- Holds a small loudspeaker against its seat in a toy's head, without buzzing.
- Datum: the plane of two boss tips, centred on the speaker. The bosses are 4.8 mm across, 19.5 mm to either side, with 1.8 mm pilot bores 5.9 mm deep.
- The speaker's seat is 2.1 mm beyond the datum, in a bore 28.4 mm across that starts 0.3 mm beyond it.
- Speaker: 28 mm across, 5.4 g. Its rim with gasket is 1.1 mm thick; the gasket wants about 0.15 mm of squeeze.
- The basket behind the rim is 23.4 mm across and passes back through the datum plane. Its terminals and wires must stay free.
- Falls from 850 mm; indoor use.
- 100,000 a year.

The speaker needs even pressure on its rim and an open back, so the clamp is a ring with two ears. I mould it in ABS, flat on the face that takes the screws' heads.

The plate is 1.3 mm thick and 30 mm across. From it rises a ring 27.8 mm across, which enters the 28.4 mm bore with 0.3 mm to spare all round. Without squeeze, the back of the speaker's rim would lie 1.0 mm beyond the boss tips. The ring is 1.15 mm high, so once the plate is down on the bosses the gasket is pressed by 0.15 mm, however hard the screws are driven.

The 25.4 mm opening clears the basket by 1 mm on each side and leaves terminals and wires free. Two 2.6 mm holes take 2.3 × 6 mm tapping screws, which reach 4.7 mm into the bosses.

CAD program (build123d, mm):

```python
"""Speaker clamp."""

from collections import namedtuple
from build123d import *

Screw = namedtuple("Screw", "d length head head_high pilot boss floor")
SMALL = Screw(2.3, 6, 4.4, 1.91, 1.8, 4.8, 1.3)
SPEAKER_W = 31.5
SPEAKER_SCREWS_U = 19.5
CLAMP_W = 29.4
SPEAKER_D = 28
SPEAKER_RIM_H = 0.6
SPEAKER_SHEET = 0.5
SPEAKER_NIP = 0.15  # the clamp squeezes its gasket so far

bore = SPEAKER_D - 2.6
with BuildPart() as clamp:
    with BuildSketch():
        Circle(SPEAKER_D / 2 + 1)
        SlotCenterToCenter(2 * SPEAKER_SCREWS_U, 6.5)
    extrude(amount=-SMALL.floor)
    with BuildSketch():  # the ring that presses on the speaker's rim
        Circle(SPEAKER_D / 2 - 0.1)
    extrude(amount=SPEAKER_W + SPEAKER_NIP - SPEAKER_RIM_H - SPEAKER_SHEET - CLAMP_W)
    Hole(bore / 2)
    with GridLocations(2 * SPEAKER_SCREWS_U, 0, 2, 1):
        Hole(SMALL.d / 2 + 0.15)

result = clamp.part
```
